- Job: carries one corner of a 460 kg palletizing station and ties it to a concrete floor.
- Station side: a vertical steel face with four M10 threads, 23 mm either side of the middle, 42 and 68 mm above the floor. The face starts 30 mm above the floor.
- Floor side: one M12 wedge anchor, 35 mm out from that face, on the middle line. It takes a 24 mm washer and must be reachable with a socket from above.
- Load: up to 3.5 kN down and 1 kN up as the arm swings.
- Surroundings: dry packing hall, knocks from pallet trucks.
- 800 a year.

Two faces at a right angle, one on the station and one on the floor, make this an angle bent from a single S235 plate, laser cut and powder coated. It is 76 mm wide and 8 mm thick, with an 86 mm upright and a foot reaching 52 mm out.

If all 3.5 kN acts at the anchor, the lever to the upright's middle is 31 mm, so 109 N m. At the lower screw holes 54 mm of width is left: 109,000 / (54 x 8² / 6) = 189 MPa, under the steel's 235.

The inside bend radius is 12 mm. The flat of the foot then starts 20 mm out, and the anchor's washer, which begins at 23 mm, lies fully on it. The 15 mm anchor hole comes within 7.5 mm of the bend, where bending would pull it oval, so it is drilled afterwards. The screw holes are 11 mm and far enough up to be laser cut.

The model, in FreeCAD:

```python
"""Foot bracket."""

import math

import FreeCAD as App
import Part
from FreeCAD import Vector

CLEAR = {3: 3.4, 4: 4.5, 5: 5.5, 6: 6.6, 8: 9, 10: 11, 12: 13.5}
FOOT_W = 76
FOOT_T = 8
FOOT_H = 86
FOOT_L = 52
FOOT_BEND = 12
FOOT_HOLES = [(x, z) for x in (-23, 23) for z in (42, 68)]
ANCHOR_D = 15
ANCHOR_Y = 35


def folded(t, height, length, radius, w0, w1):
    """L-shaped sheet with its outer faces on y = 0 and z = 0, from w0 to w1 along x."""
    outer = radius + t
    diagonal = math.sqrt(0.5)

    def at(y, z):
        return Vector(w0, y, z)

    def bend(r):
        return Part.Arc(
            at(-outer + r, outer),
            at(-outer + r * diagonal, outer - r * diagonal),
            at(-outer, outer - r),
        ).toShape()

    section = Part.Wire([
        Part.makeLine(at(0, height), at(0, outer)),
        bend(outer),
        Part.makeLine(at(-outer, 0), at(-length, 0)),
        Part.makeLine(at(-length, 0), at(-length, t)),
        Part.makeLine(at(-length, t), at(-outer, t)),
        bend(radius).reversed(),
        Part.makeLine(at(-t, outer), at(-t, height)),
        Part.makeLine(at(-t, height), at(0, height)),
    ])
    return Part.Face(section).extrude(Vector(w1 - w0, 0, 0))


p = folded(FOOT_T, FOOT_H, FOOT_L, FOOT_BEND, -FOOT_W / 2, FOOT_W / 2)

holes = [
    Part.makeCylinder(CLEAR[10] / 2, FOOT_T, Vector(x, 0, z), Vector(0, -1, 0))
    for x, z in FOOT_HOLES
]
holes.append(Part.makeCylinder(ANCHOR_D / 2, FOOT_T, Vector(0, -ANCHOR_Y, 0)))

result = p.cut(holes)
Part.show(result)
```
